Rain must not reach a small status display that sits behind an opening in the outer wall of a drone's hub, yet the pilot has to read it. The opening is 30.4 × 16.4 mm with 1.5 mm corners in a flat 2 mm wall, and the display's face lies 0.3 mm below the wall's outer surface. Measured from the opening's centre, four screw heads of 3.8 mm diameter stand on that surface at ±18 and ±11 mm. The cover is never removed, works from −15 to 50 °C, and 150 are needed a year.

A cover that is never removed can be bonded to the wall's outer face, so it needs no frame or screws. I cut it from clear polycarbonate sheet, 0.5 mm thick, which doesn't shatter when knocked. Being flat, it needs only a simple cutting tool.

The size is a balance between the bond and the screw heads. At 36 × 21 mm it overlaps the opening by 2.8 mm at the ends and 2.3 mm along the long sides, enough for an unbroken line of adhesive. Square corners would run into the screw heads. With a radius of 5 mm they pass the heads by 0.5 mm and still leave about 2.1 mm of bond at the opening's corners.

The display lies 0.3 mm lower, so the window doesn't press on it.

CAD program (build123d, mm):

```python
"""Display window. Bonded all round over the display's opening."""

import math
from build123d import *

WINDOW, WINDOW_T = (36, 21, 5), 0.5


def outline(*corners):
    """A face through corners (u, v) or (u, v, radius)."""
    with BuildSketch() as s:
        Polygon(*[c[:2] for c in corners], align=None)
        for c in corners:
            if len(c) > 2:
                fillet(s.vertices().sort_by_distance((c[0], c[1], 0))[0], c[2])
    return s.sketch


def rectangle(u0, u1, v0, v1, r=0):
    return outline(*[(u, v, r) if r else (u, v) for u, v in ((u0, v0), (u1, v0), (u1, v1), (u0, v1))])


def along(axis, sketch, start, end, mode=Mode.ADD):
    """Extrudes a sketch along x (drawn in y, z), y (in x, z) or z (in x, y)."""
    plane, way = {"x": (Plane.YZ, Vector(1, 0, 0)), "y": (Plane.XZ, Vector(0, 1, 0)), "z": (Plane.XY, Vector(0, 0, 1))}[axis]
    extrude(sketch.moved(Location(way * start) * plane.location), abs(end - start), dir=way * math.copysign(1, end - start), mode=mode)


w, h, r = WINDOW
with BuildPart() as p:
    along("z", rectangle(-w / 2, w / 2, -h / 2, h / 2, r), 0, WINDOW_T)

result = p.part
```
